All of a robot's hull electronics ride on one carrier, wired on the bench and lowered through the deck onto rubber buffers. 30 a year. Positions (x,y) in mm, from the robot's middle.

- Deck opening: x ±169, y −36 to 469, corner radius 8.
- Buffers, M6: x ±150, y −20 and 453.
- Units, 7.6 kg together, feet drilled for M4. Centre, then hole spacing: (±110,376) 94×122; (−90,166) 134×122; (115,205) 84×102; (135,70) 44×112; (−110,43) 94×92; (0,410) 40×68; (85,70) 14×112; (0,302) 84×72; (25,172) 20×48; (25,106) 54×44.
- Circuit board on M3 standoffs: (15,25) 92×62.
- Cables pass down in grommets for 30 mm holes: (±145,290), (3,220), (41,220), (±72,290).
- No access to the underside once it is in.

Nobody can hold a nut underneath, so the sheet itself must take the threads. That sets its thickness: 4.76 mm gives an M4 screw more than one diameter of thread, which thinner sheet with rivet nuts would only match with 48 more pieces.

A flat laser-cut plate of 5052 is enough. Taken as a beam 473 mm long between the buffers, with about 95 N on it including its own weight, it sags about 0.6 mm. Folded edges would stiffen it, but aren't needed.

The outline is 330 × 497 mm, 4 mm inside the deck opening all round, with corners of 6. Every hole is cut through from one side. The 44 M4 and four M3 threads are then tapped in a jig. The buffers' holes are 6.6 mm. The aluminium stays bare, as it sits in a dry hull.

The part in build123d (millimetres):

```python
"""Tray."""

from build123d import *

CLEARANCE = {3: 3.6, 4: 4.5, 5: 5.5, 6: 6.6, 8: 9, 10: 11, 14: 15.5}
OPENING_HALF_W = 169
OPENING_YS = (-36, 469)
RAIL_YS = (-20, 453)
MOUNT_X = 150
TRAY_T = 4.76
TRAY_HALF_W = OPENING_HALF_W - 4
TRAY_WAYS, TRAY_WAY_D = ((-145, 290), (145, 290), (3, 220), (41, 220), (-72, 290), (72, 290)), 30
IO_BOARD_AT = (15, 25)
IO_BOARD_HOLES = (92, 62)
UNITS = {  # on the tray: size and places
    "Track drive": ((110, 110, 60), ((-110, 376), (110, 376))),
    "Computer": ((150, 110, 55), ((-90, 166),)),
    "Radio": ((100, 90, 38), ((115, 205),)),
    "Turret drive": ((60, 100, 35), ((135, 70),)),
    "Converter": ((110, 80, 42), ((-110, 43),)),
    "Contactor": ((56, 56, 70), ((0, 410),)),
    "Safety relay": ((30, 100, 76), ((85, 70),)),
    "Fuse block": ((100, 60, 34), ((0, 302),)),
    "Tilt sensor": ((36, 36, 20), ((25, 172),)),
    "Arm terminals": ((70, 32, 28), ((25, 106),)),
}
UNIT_FOOT = 12
DOWN = (Align.CENTER, Align.CENTER, Align.MAX)


def square_of(x, y):
    return [(a * x, b * y) for a in (-1, 1) for b in (-1, 1)]


def anticlockwise(corners):
    area = sum(a[0] * b[1] - a[1] * b[0] for a, b in zip(corners, [*corners[1:], corners[0]]))
    return list(corners if area > 0 else corners[::-1])


def outline(*corners, plane=Plane.XY):
    """A polygon through (x, y) or (x, y, radius)."""
    with BuildSketch(plane) as sketch:
        Polygon(*[c[:2] for c in anticlockwise(corners)], align=None)
        for x, y, radius in (c for c in corners if len(c) > 2):
            fillet(sketch.vertices().sort_by_distance((x, y, 0))[0], radius)
    return sketch.sketch


def mirrored(*corners):
    """The corners of a right half, followed by those of the left."""
    return [*corners, *[(-c[0], *c[1:]) for c in corners[::-1]]]


def facing(normal, at=0):
    """The plane of a face with that normal at that coordinate; points on it are the other two coordinates, in their order."""
    return normal[0] == "+", "xyz".index(normal[1]), at


def drill(face, points, d, depth):
    """Holes into a face."""
    forward, axis, at = face
    normal = [(1 if forward else -1) * (k == axis) for k in range(3)]
    with Locations(*[Plane((*p[:axis], at, *p[axis:]), z_dir=normal).location for p in points]):
        Cylinder(d / 2, depth, align=DOWN, mode=Mode.SUBTRACT)


def around(centre, points):
    return [(centre[0] + x, centre[1] + y) for x, y in points]


def unit_screws(size):
    return square_of(size[0] / 2 - 8, (size[1] + UNIT_FOOT) / 2)


with BuildPart() as tray:
    extrude(outline(*mirrored((TRAY_HALF_W, OPENING_YS[0] + 4, 6), (TRAY_HALF_W, OPENING_YS[1] - 4, 6))), TRAY_T)
    top = facing("+z", TRAY_T)
    drill(top, [(k * MOUNT_X, y) for k in (-1, 1) for y in RAIL_YS], CLEARANCE[6], TRAY_T)
    drill(top, TRAY_WAYS, TRAY_WAY_D, TRAY_T)
    drill(top, [p for size, places in UNITS.values() for at in places for p in around(at, unit_screws(size))], 4, TRAY_T)
    drill(top, around(IO_BOARD_AT, square_of(IO_BOARD_HOLES[0] / 2, IO_BOARD_HOLES[1] / 2)), 3, TRAY_T)

result = tray.part
```
